Landing loads on a small quadcopter go from a skid, up this leg, into a folding bracket. Datum: the leg's pivot, measured down its length.

- The bracket's two cheeks are 12.7 mm apart. An M3 pivot screw passes at 0 and an M3 lock screw at 24.5 mm.
- To latch, the leg slides 5 mm up, and both screws ride up with it in slots in the cheeks. With the leg lowered, 12.9 mm is free above the pivot, that travel included.
- The skid is a 12.7 mm square tube with its axis at 155 mm, parallel to the bracket's screws. The lowered leg leans 15° from upright, at right angles to the skid.
- Two flat gussets 12.7 mm apart join leg and skid. Their M2 screws cross the leg at 105 and 130 mm, at right angles to the bracket's screws.
- Worst load: 50 N upward on the skid, 100 mm to one side of the leg.
- Outdoors, humid storage.
- 200 a year.

Both joints clamp on flat faces 12.7 mm apart, one pair turned a quarter from the other. A 12.7 mm square tube fits both without machining of its faces. It is 6063-T6 with 0.8 mm walls.

The skid load bends the leg by 50 × 100 × cos 15° = 4.8 N m along its whole length. At the bracket's screw holes about 110 mm³ of section remains, so the stress from this is 44 MPa. The lean adds 50 × sin 15° × 130.5 = 1.7 N m the other way at the lock screw, where about 140 mm³ remains: 12 MPa more. With the push itself, a corner of the tube there sees just under 60 MPa; 6063-T6 yields at about 170 MPa.

The tube runs from 6.35 mm above the pivot to 148.65 mm below it. The lower end meets the skid's face, so the tube takes the landing push and the small gusset screws do not. The upper end keeps 1.6 mm of clearance when latched.

The foot lies against the stop of the drill jig. Any error in sawn length then falls at the free top end, and the foot always seats. Two 3.2 mm holes are drilled first, then two 2.2 mm holes after a quarter turn.

The model, in build123d:

```python
"""Leg."""

from build123d import *

TUBE = 12.7  # half-inch square tube
TUBE_WALL = 0.8
TUBE_CORNER = 0.4
M3_HOLE = 3.2  # ISO 273 close fit; also the width of the slots that M3 screws ride in
M2_HOLE = 2.2  # ISO 273 close fit
LEAD_IN = {M3_HOLE: 0.3, M2_HOLE: 0.1}  # countersink at both mouths of a tube's holes; the gusset screws bear on the wall, so theirs is slight
LEG_LOCK = 24.5  # pivot to lock screw
LEG_LENGTH = 155.0  # pivot to skid axis; the leg's end butts on the skid and takes the landing's push
GUSSET_PITCH = 25.0
STEM_SCREWS = [GUSSET_PITCH, 2 * GUSSET_PITCH]
LEG_HINGE_HOLES = [0, LEG_LOCK]
LEG_FOOT_HOLES = [LEG_LENGTH - y for y in STEM_SCREWS]
start = -TUBE / 2
length = LEG_LENGTH
upright = LEG_HINGE_HOLES
across = LEG_FOOT_HOLES
d = M3_HOLE

with BuildPart() as tube:
    with BuildSketch(Plane.YZ.offset(start)):
        RectangleRounded(TUBE, TUBE, TUBE_CORNER)
        Rectangle(TUBE - 2 * TUBE_WALL, TUBE - 2 * TUBE_WALL, mode=Mode.SUBTRACT)
    extrude(amount=length)
    for x, size, turn in [(x, d, 0) for x in upright] + [(x, M2_HOLE, 90) for x in across]:
        with Locations(Rot(turn, 0, 0), Rot(turn + 180, 0, 0)), Locations((x, 0, TUBE / 2)):
            CounterSinkHole(size / 2, size / 2 + LEAD_IN[size], depth=TUBE / 2, counter_sink_angle=90)

result = tube.part
```
